A small servo motor drives the wave generator of a strain wave gear, which must sit at a fixed distance from the motor. Design the piece that sets it. From the motor's mounting face: the 8 mm shaft has a shoulder 11 mm across at 4 mm, and the generator's hub, 18 mm across, starts at 11.5 mm. A 2 mm wide key stands 0.8 mm proud of the shaft from 10.9 to 21.3 mm and is already in place when your piece goes on from the shaft's free end. An M3 screw in the shaft's end clamps the whole stack. It turns at up to 6,000 rpm and the key carries the torque to the hub. 400 a year.

The length is settled: 11.5 − 4 = 7.5 mm. The piece only takes the squeeze of an M3 screw, so plain C45 bar, turned and parted off, is enough.

The bore is 8 mm H7, so that the spacer slides onto the shaft and runs true at 6,000 rpm. It must slide over the key to reach the shoulder, and the key also reaches 0.6 mm into its length. So a 2 mm keyway, to D10 so that it slides too, is broached right through, to 5 mm from the axis, which clears the top of the key by 0.2 mm. An outside diameter of 14 mm covers the whole 11 mm shoulder and leaves 2 mm of steel behind the keyway. The turned edges are broken by 0.3 mm, and the ends of the keyway, which the model leaves sharp, are deburred after broaching, so that no burr tilts the hub.

The model, in FreeCAD:

```python
"""R spacer. z = 0 is its end on the shaft's shoulder, 4 mm from the motor's mounting face, and z points to the shaft's free end."""

import FreeCAD as App
import Part
from FreeCAD import Vector

outside, bore, length = 14, 8, 7.5
edge = 0.3
width, depth = 2, 1.2  # DIN 6885 key: width, depth in the shaft
keyway_reach = bore / 2 + width - depth + 0.2

# The corners (radius, z), up the outside and down the bore, with the edges broken.
half_section = [
    (outside / 2 - edge, 0),
    (outside / 2, edge),
    (outside / 2, length - edge),
    (outside / 2 - edge, length),
    (bore / 2 + edge, length),
    (bore / 2, length - edge),
    (bore / 2, edge),
    (bore / 2 + edge, 0),
]
points = [Vector(r, 0, z) for r, z in half_section]
profile = Part.Face(Part.makePolygon(points + points[:1]))
part = profile.revolve(Vector(0, 0, 0), Vector(0, 0, 1), 360)

keyway = Part.makeBox(keyway_reach, width, length, Vector(0, -width / 2, 0))
result = part.cut(keyway).removeSplitter()
Part.show(result)
```
